We need 1,200 middle fingers a year for a prosthetic hand, each turning with a 6 mm shaft beside a toothed sector and loaded with up to 105 N at a tip 55 mm forward of the shaft and 25.5 mm below it. At its first knuckle, 27 mm forward of the shaft and 6 mm above it, a bag brings 125 N, and the wearer leaning on the finger 225 N the other way, each with as much again on the index finger. A soft pad is held on the tip by a 1.5 mm spring pin. A 4 mm pin from the sector, 11.5 mm from the shaft and 72° below forward, also carries the thumb's link, which is 3 mm thick and runs 8.9 to 11.9 mm from the sector's face. The index finger sits 18.2 mm from that face, beyond a frame cheek, and hands over about 610 N through a 6 mm spigot and an M4 screw 10.5 mm from the shaft at 12.5° above forward, while a 2 mm wire bow for two passive fingers is to be anchored near the root. The cheek stops the opening finger in a hollow of 4.25 mm radius, centred 10.5 mm from the shaft.

The finger is a slim blade with a busy root, so I mill both from one piece of 7075-T6. The blade is 4 mm thick and 8.6 mm high at its first knuckle. The tip's load acts at most 42 mm beyond it, so 4.4 N m over 44 mm³ at the 4 mm lightening hole gives 100 MPa, which leaves room for knocks. Leaning bends the blade a little less than the tip's load does: 225 N × 27.7 mm = 6.2 N m at the shaft, against 105 N × 60.6 mm = 6.4 N m. But the root takes the index finger's 6.2 N m as well, 12.4 N m in all. Even if the sector's pin carries that alone, it is 1,080 N on 4 × 8.8 mm of the root, a mean of 31 MPa. Seven holes along the blade save weight.

The root is 14.3 mm thick, so the shaft's seat is long and the link's pin is held on both sides of a 3.2 mm fork. An 8.5 mm boss stands 3.9 mm further out to reach the index finger, and fits the hollow in the cheek. It has a spigot seat 2 mm deep, which takes the 610 N in shear, and 7 mm of M4 thread below it. The wire bow lies in a slot 2.1 mm wide and 6 mm deep, where it is bonded.

The part in CadQuery (millimetres):

```python
"""Middle lever: the middle finger's blade and root.

X points forward and Y up from the shaft's axis. The sector's face is at Z = 7.1, and the index finger lies toward +Z.
"""

import math
import cadquery as cq


def cos(degrees):
    return math.cos(math.radians(degrees))


def sin(degrees):
    return math.sin(math.radians(degrees))


def polar(radius, degrees):
    return cq.Vector(radius * cos(degrees), radius * sin(degrees))


DOWEL_UNDER = 0.01
LEAD_IN = 0.3  # chamfer at the mouth of a seat
ORIGIN = cq.Vector(0, 0)
CRANK = 11.5
FINGER_CRANK_ANGLE = -72
FINGER_CRANK = polar(CRANK, FINGER_CRANK_ANGLE)
ULNAR_CHEEK, RADIAL_CHEEK = (-3, 0), (22, 25)
BUSH_FLANGE = 0.5
BETWEEN_BUSHES = (ULNAR_CHEEK[1] + BUSH_FLANGE + 0.1, RADIAL_CHEEK[0] - BUSH_FLANGE - 0.1)
SECTOR_X = (BETWEEN_BUSHES[0], 7.1)
BLADE_T = 4
HUB_R = 5
LINK_EYE_R = 3.8
MIDDLE_X, INDEX_X = (SECTOR_X[1], SECTOR_X[1] + BLADE_T), (25.3, 25.3 + BLADE_T)
LEVER_SEAT_D = 6
CROSS_ANGLE = 12.5
CROSS_BOSS_R = 4.25
CROSS_SPIGOT = (6, 2)
CROSS_BOSS = polar(10.5, CROSS_ANGLE)
CROSS_THREAD_D, CROSS_THREAD_X = 4, (INDEX_X[0] - CROSS_SPIGOT[1], 16.2)
TANG_R = 2
FINGER_BLADE = [
    (ORIGIN, HUB_R, 0),
    (cq.Vector(27, 6), 4.3, 13),
    (cq.Vector(48, -13.5), 3.1, 18),
    (cq.Vector(55, -25.5), TANG_R, 0),
]
FINGER_HOLES = [(20, 4), (26.5, 4), (33, 4), (39.5, 3.5), (45.5, 3), (51, 3), (56.5, 2.5)]  # way along the blade, diameter
LINK_X = (16, 19)
LINK_PINS = (3, 4)
FORK_X, FORK_CUTTER, FORK_CUTTER_OFF = (LINK_X[0] - 0.1, LINK_X[1] + 0.1), 32, 10
PAD_PIN, PAD_PIN_BACK = (1.5, 8), 2  # a spring pin through pad and blade, behind the centre of the blade's end
CORE_SLOT = 2.1
CORE_DEPTH = 6
LITTLE_CORE_AT = polar(9.5, -33)
RING_CORE_AT = LITTLE_CORE_AT + polar(6.5, 70)


def turned(vector, degrees):
    """A vector turned counter-clockwise about Z."""
    return cq.Vector(
        vector.x * cos(degrees) - vector.y * sin(degrees),
        vector.x * sin(degrees) + vector.y * cos(degrees),
    )


def tangents(wheels):
    """The straight runs from each circle (centre, radius) to the next, with the circles on their left; a negative radius is a hollow."""
    runs = []
    for (a, ra), (b, rb) in zip(wheels, wheels[1:]):
        normal = turned((b - a).normalized(), -math.degrees(math.acos((ra - rb) / (b - a).Length)))
        runs.append((a + normal * ra, b + normal * rb))
    return runs


def runs_and_arcs(runs):
    """Each straight run but the last, and the arc that leads on to the next."""
    start = runs[0][0]
    path = cq.Workplane("XY").moveTo(start.x, start.y)
    for (_, end), (onward, _) in zip(runs, runs[1:]):
        path = path.lineTo(end.x, end.y).tangentArcPoint((onward.x, onward.y), relative=False)
    return path


def outline(*wheels):
    """A closed rim that runs counter-clockwise round circles, tangent from each to the next."""
    return runs_and_arcs(tangents(wheels + wheels[:2])).close()


def knuckles(blade):
    """The centre of each of a blade's bends, with its half height and bend radius."""
    for (before, *_), (centre, half, bend), (after, *_) in zip(blade, blade[1:], blade[2:]):
        right = turned(((centre - before).normalized() + (after - centre).normalized()).normalized(), -90)
        yield centre + right * bend, half, bend


def blade_rim(blade):
    """The circles for outline() that go out along one edge of a blade, round its tip and back along the other."""
    out, back = ([(centre, half + side * bend) for centre, half, bend in knuckles(blade)] for side in (-1, 1))
    tip, half, _ = blade[-1]
    return [*out, (tip, half), *back[::-1]]


def blade_holes(blade, holes):
    """A blade's lightening holes, midway between its edges, and the hole for its pad's pin."""
    runs = tangents([(blade[0][0], 0), *((centre, -bend) for centre, _, bend in knuckles(blade)), (blade[-1][0], 0)])
    end = runs[-1][1]
    middle = runs_and_arcs(runs).lineTo(end.x, end.y).wire().val()
    length = middle.Length()
    return [(middle.positionAt(along / length), d) for along, d in (*holes, (length - PAD_PIN_BACK, PAD_PIN[0]))]


def disc(centre, d):
    return cq.Workplane("XY").moveTo(centre.x, centre.y).circle(d / 2)


def layer(sketch, span):
    """Extrudes a sketch between two heights."""
    return sketch.extrude(abs(span[1] - span[0])).translate((0, 0, min(span)))


def hole(body, place, d, span, lead_in=0):
    """Cuts a round hole along Z from the first height to the second, with a chamfer at the mouth."""
    mouth, floor = span
    body = body.cut(layer(disc(place, d), span))
    if lead_in:
        way = cq.Vector(0, 0, math.copysign(1, floor - mouth))
        body = body.cut(cq.Workplane(obj=cq.Solid.makeCone(d / 2 + lead_in, d / 2, lead_in, cq.Vector(place.x, place.y, mouth), way)))
    return body


def fork_centre(crank):
    return crank.normalized() * (CRANK + FORK_CUTTER_OFF)


root = [(ORIGIN, HUB_R), (FINGER_CRANK, LINK_EYE_R)]
lever = (
    layer(outline(*root, (cq.Vector(17.5, -7), -6), *blade_rim(FINGER_BLADE)), MIDDLE_X)
    .union(layer(outline(*root, (LITTLE_CORE_AT, 3), (CROSS_BOSS, CROSS_BOSS_R)), (MIDDLE_X[0], BETWEEN_BUSHES[1])))
    .union(layer(disc(CROSS_BOSS, 2 * CROSS_BOSS_R), (BETWEEN_BUSHES[1], INDEX_X[0])))
    .cut(layer(disc(fork_centre(FINGER_CRANK), FORK_CUTTER), FORK_X))
)
lever = hole(lever, ORIGIN, LEVER_SEAT_D, (MIDDLE_X[0], BETWEEN_BUSHES[1]), LEAD_IN)
lever = hole(lever, FINGER_CRANK, LINK_PINS[1] - DOWEL_UNDER, (BETWEEN_BUSHES[1], MIDDLE_X[0]), LEAD_IN)
lever = hole(lever, CROSS_BOSS, CROSS_SPIGOT[0], (INDEX_X[0], CROSS_THREAD_X[0]), LEAD_IN)
lever = hole(lever, CROSS_BOSS, CROSS_THREAD_D, CROSS_THREAD_X)
lever = lever.cut(
    layer(outline((LITTLE_CORE_AT, CORE_SLOT / 2), (RING_CORE_AT, CORE_SLOT / 2)), (MIDDLE_X[0], MIDDLE_X[0] + CORE_DEPTH))
)
for at, d in blade_holes(FINGER_BLADE, FINGER_HOLES):
    lever = hole(lever, at, d, MIDDLE_X)

result = lever
```
